- Bottom cover for the gripper of a lifting robot. It keeps hands away from the electronics and leads above it.
- Datum: the gripper's middle plane, and the front face of its back plate.
- It closes the space between two cheeks, each 12 mm thick, with outer faces at x = ±140, and runs from the back plate to the cheeks' rear ends at 148.
- The cheeks' lower edges have M4 threads at x = ±134, 28 and 90 mm from the datum.
- A safety edge under each cheek ends 6 mm ahead of the datum.
- Between the cheeks stand the back plate, 10 mm thick, and a guide block, from 103 to 148 mm behind the datum. Both end 0.5 mm above the cheeks' lower edges.
- The actuator hangs 5 mm above the cheeks' lower edge. A push of 50 N from below may not reach it.
- Visible from low down; must match the painted cheeks. 100 a year.

A flat sheet does this job, so there is nothing to bend. It is 280 mm wide, flush with the cheeks, and 152 mm long: from 4 mm ahead of the back plate, which leaves 2 mm to the safety edges, to the cheeks' ends.

The thickness is on the safe side for the push. Taken as a simple strip between the cheeks alone, 2 mm of aluminium bends about 2.5 mm under 50 N at the middle, half the space to the actuator; 1.5 mm would bend nearly 6 mm and touch. In place the sheet bends less, for after 0.5 mm it lands on the back plate and the guide block. Over the 93 mm between them, a strip as wide as it is long bends about 0.2 mm more at 2 mm thick, and 0.5 mm more at 1.5 mm. So 1.5 mm would stay clear too, but 2 mm doesn't depend on those two.

It is laser-cut from 5052-H32 and powder coated like its neighbours. The corners are rounded to R8, because people can brush against them. Four 4.5 mm holes take M4 screws into the cheeks; low button heads keep the underside smooth.

CAD program (CadQuery, mm):

```python
"""Gripper pan. y runs to the rear, with the back plate's front face at y = 352; z = 0 is the top face, which lies on the cheeks' lower edges."""

import cadquery as cq

CLEAR = {3: 3.4, 4: 4.5, 5: 5.5, 6: 6.6, 8: 9, 10: 11}
MAST_R = 103
FINGER_ROOM = 25  # ISO 13854: the least gap that doesn't crush a finger
CHEEK_X = MAST_R + FINGER_ROOM
CHEEK_T = 12
CHEEK_Y = (-74, 500)
BACK_PLATE_Y = CHEEK_Y[1] - 148
HOOD_FRONT = BACK_PLATE_Y - 4
HOOD_SCREWS = [(s * (CHEEK_X + CHEEK_T / 2), BACK_PLATE_Y + y) for s in (-1, 1) for y in (28, 90)]


def make_gripper_pan():
    return (
        cq.Workplane("XY", origin=(0, HOOD_FRONT, -2))
        .box(2 * (CHEEK_X + CHEEK_T), CHEEK_Y[1] - HOOD_FRONT, 2, centered=(True, False, False))
        .edges("|Z")
        .fillet(8)
        .faces(">Z")
        .workplane(origin=(0, 0, 0))
        .pushPoints(HOOD_SCREWS)
        .hole(CLEAR[4])
    )


result = make_gripper_pan()
```
